- Top face of a round seat that carries a heavy rotor on a floor vehicle.
- Rotor: 300 kg, standing on a flat face from 534 to 628 in diameter, hollow inside. A rubber pad lies between.
- Datum: the seat's axis.
- Below: a steel hoop, 650 outside, 644 inside, 44 high, welded to this part.
- Four upright guides, 4 thick, are welded to its inner edge and to the hoop. They centre the rotor from inside and need 8 mm of play to its 534 bore.
- Fixing screws of the seat, with 13 mm heads, lie on a 483 circle underneath and are reached from above.
- The crane may set the rotor down on one side first.
- Staff handle the edges. 150 a year.

The guides settle the inner diameter. They follow the ring's inner edge, and 534 less twice 8 mm of play is 518. That also leaves the screw heads, which reach out to 496, open from above. The outside is 650, flush with the hoop.

The rotor's face lies about 32 mm inside the hoop, so the ring bends inwards like a shelf. Spread evenly, 2,943 N is 1.6 N per mm of circumference; in 4 mm S235 that gives 19 MPa. If the rotor lands on a quarter of the ring first, it is about 76 MPa, still far below 235. So 4 mm is enough, even before the guides help.

The ring is laser-cut flat, and its edges are broken on a router because hands meet them. Four 5.5 mm holes on a 584 circle screw it to the router's table for that. The rubber pad hides them afterwards.

CAD program (build123d, mm):

```python
"""Pallet ring."""

import math
from build123d import *

CLEAR = {3: 3.4, 4: 4.5, 5: 5.5, 6: 6.6, 8: 9}
PALLET_D = 650
PALLET_RING_D = 518
PALLET_RING_T = 4
RING_CLAMPS = 4  # holes under the pad, by which the ring is screwed to the router's table
CUT = Mode.SUBTRACT


def circle(d, count, start=0):
    return [(d / 2 * math.cos(a), d / 2 * math.sin(a)) for a in (math.radians(start + 360 * k / count) for k in range(count))]


def laid(places, points, z=0, turn=Location()):
    """A place at each point of each place."""
    return [p * Pos(x, y, z) * turn for p in places for x, y in points]


RING_HOLES = circle((PALLET_D + PALLET_RING_D) / 2, RING_CLAMPS)


def through(places, d, reach=8):
    """Holes through the wall that lies at each place."""
    with Locations(*places):
        Cylinder(d / 2, 2 * reach, mode=CUT)


def tube(outer, inner, length):
    with BuildPart() as part:
        with BuildSketch():
            Circle(outer / 2)
            Circle(inner / 2, mode=CUT)
        extrude(amount=length)
    return part.part


with BuildPart() as part:
    add(tube(PALLET_D, PALLET_RING_D, PALLET_RING_T))
    through(laid([Location()], RING_HOLES), CLEAR[5])

result = part.part
```
